The floor of our racing quadcopter carries the boards and forms the upper half of the clamp on the arms. 2,000 a year.

All positions are from the frame's centre, x forward:
- M3 arm bolts at (±14.2, ±15) and M2.5 screws at (±19.5, ±7.5), with little play, since they set the arms' direction
- M2.5 standoff screws at (53, ±10) and (-55.2, ±10)
- M2 board screws on a 20 mm square at the centre, another at x = -38, and at (±18.03, 0) and (0, ±18.03)
- two camera plates' tabs, 3.5 long and 2 thick, at (45.45, ±10.55)

Propellers of 50.8 mm radius turn about (±56.2, ±67.0); keep 2 mm away. An arm knocked down in a crash pushes up near the centre with about 160 N. Motor wires cross the edge. Keep it light and fit for wet grass.

This is a long plate with one heavily loaded spot, the clamp. Carbon sheet of 2.5 mm carries it: 160 N in the middle of the 30 mm between the bolts gives about 70 MPa in the 16 mm of carbon that the windows leave in its middle 30 mm, against 600.

The body is 26.5 mm wide, which leaves 3 mm to the propellers at its ends. It swells to 41 mm only at the middle, to reach round the arm bolts and the outer board holes. Diamond and heart windows take out weight; their shapes are for looks.

Clamp holes are 3.1 and 2.6 mm to hold the arms' direction, while the end standoffs get an easy 2.7. The tab slots have 0.2 mm of play and relieved corners, since a round cutter leaves none square.

The plate is routed. Its outline is chamfered by 0.6 mm on both faces to spare the wires, so the sheet is turned over once.

The part in CadQuery (millimetres):

```python
"""Bottom plate."""

import math
import cadquery as cq

BOTTOM_T = 2.5
PLATE_T = 2
PLATE_CHAMFER = 0.6
CORNER_R = 0.65  # tightest inside corner, a little over the finest cutter
M2_HOLE, M25_HOLE = 2.2, 2.7
ROOT_HOLE, M3_HOLE = 2.6, 3.1  # close on the root screw and the arm bolt, which keep each arm from swinging
BOLT = (14.2, 15)
MID_POST = (19.5, 7.5)
NOSE_X, TAIL_X, END_POST_Y = 53, -55.2, 10
EAR_R = 3.25
BODY_HALF = END_POST_Y + EAR_R
SCOOP_R, SCOOP_DEPTH = 8, 2.8  # between the ears; its depth is from the standoffs' axes
STACK, WHOOP, REAR_STACK_X = 20, 25.5, -38
WHOOP_R = WHOOP / math.sqrt(2)
DECK_LOBE_R, WHOOP_LOBE_R = 3.8, 2.5
FLANK_X, FLANK_R = 25.5, 6
VALLEY_X, VALLEY_Y, VALLEY_R = 6.5, 16.8, 4.5
DIAMOND = [(9.9, 0, CORNER_R), (7.8, 1.3, 1), (4.3, 0, CORNER_R)]
HEART = [(9.5, 0, -3), (6.9, 3.9, CORNER_R), (4, 3.6, 1), (0.7, 0, CORNER_R)]  # from its point
HEART_X, HEART_PITCH = 24.6, 12
CAMERA_GAP = 19.1  # the tabs' play lets the camera's screws draw it in to 18.9
CAMERA_Y = (CAMERA_GAP + PLATE_T) / 2
TAB_X, TAB_L = 46.2, 5
TAB_PLAY = 0.2
RELIEF_INSET = 0.4
TOE_L = 1.5  # a shoulder on the camera plate, ahead of its lower tab, so that the camera plate stands by itself until the top plate is on
LOW_TAB_L = TAB_L - TOE_L


def quadrants(x, y):
    return [(x, y), (-x, y), (-x, -y), (x, -y)]


END_POSTS = [(x, side * END_POST_Y) for x in (NOSE_X, TAIL_X) for side in (1, -1)]
STACK_HOLES = quadrants(STACK / 2, STACK / 2)
BOARD_HOLES = STACK_HOLES + [(WHOOP_R, 0), (0, WHOOP_R), (-WHOOP_R, 0), (0, -WHOOP_R)] + [(REAR_STACK_X + x, y) for x, y in STACK_HOLES]
TAB_SLOTS = [(TAB_X, CAMERA_Y), (TAB_X, -CAMERA_Y)]
LOW_TAB_SLOTS = [(x - TOE_L / 2, y) for x, y in TAB_SLOTS]
NOSE_SCOOP = (NOSE_X - SCOOP_DEPTH + SCOOP_R, 0, -SCOOP_R)
TAIL_SCOOP = (TAIL_X + SCOOP_DEPTH - SCOOP_R, 0, -SCOOP_R)


def outline(rounds):
    """A closed wire along rounds (x, y, radius), anticlockwise, and their common tangents; a negative radius is hollow."""
    spans = []
    for (xa, ya, ra), (xb, yb, rb) in zip(rounds, rounds[1:] + rounds[:1]):
        run = math.hypot(xb - xa, yb - ya)
        out = math.atan2(yb - ya, xb - xa) - math.acos((ra - rb) / run)
        ux, uy = math.cos(out), math.sin(out)
        spans.append(((xa + ra * ux, ya + ra * uy), (xb + rb * ux, yb + rb * uy)))
    wire = cq.Workplane("XY").moveTo(*spans[0][0])
    for (_, end), (following, _) in zip(spans, spans[1:] + spans[:1]):
        wire = wire.lineTo(*end).tangentArcPoint(following, relative=False)
    return wire.close()


def both_sides(half):
    """The rounds of an outline that is symmetric about x, from those of its +y half."""
    return half + [(x, -y, r) for x, y, r in reversed(half) if y]


def both_ends(quarter):
    """The rounds of a half that is symmetric about y, from those of its +x quarter."""
    return quarter + [(-x, y, r) for x, y, r in reversed(quarter) if x]


def tab_slot(tab_length):
    """The slot for a camera plate's tab, with relieved corners."""
    length, width = tab_length + TAB_PLAY, PLATE_T + TAB_PLAY
    return (
        cq.Workplane("XY")
        .rect(length, width)
        .extrude(BOTTOM_T)
        .pushPoints(quadrants(length / 2 - RELIEF_INSET, width / 2 - RELIEF_INSET))
        .circle(CORNER_R)
        .extrude(BOTTOM_T)
    )


swell = [(FLANK_X, BODY_HALF + FLANK_R, -FLANK_R), (*BOLT, DECK_LOBE_R), (VALLEY_X, VALLEY_Y + VALLEY_R, -VALLEY_R), (0, WHOOP_R, WHOOP_LOBE_R)]
half = [NOSE_SCOOP, (NOSE_X, END_POST_Y, EAR_R), *both_ends(swell), (TAIL_X, END_POST_Y, EAR_R), TAIL_SCOOP]
diamond = outline(both_sides(DIAMOND)).extrude(BOTTOM_T)
heart = outline(both_sides(HEART)).extrude(BOTTOM_T)
slot = tab_slot(LOW_TAB_L)

plate = outline(both_sides(half)).extrude(BOTTOM_T).faces("|Z").edges().chamfer(PLATE_CHAMFER)
for k in range(4):
    plate = plate.cut(diamond.rotate((0, 0, 0), (0, 0, 1), 90 * k))
for k in range(2):
    placed = heart.translate((HEART_X + k * HEART_PITCH, 0, 0))
    plate = plate.cut(placed).cut(placed.rotate((0, 0, 0), (0, 0, 1), 180))
for x, y in LOW_TAB_SLOTS:
    plate = plate.cut(slot.translate((x, y, 0)))

result = (
    plate.faces(">Z")
    .workplane(origin=(0, 0, 0))
    .pushPoints(quadrants(*BOLT))
    .hole(M3_HOLE)
    .pushPoints(quadrants(*MID_POST))
    .hole(ROOT_HOLE)
    .pushPoints(END_POSTS)
    .hole(M25_HOLE)
    .pushPoints(BOARD_HOLES)
    .hole(M2_HOLE)
)
```
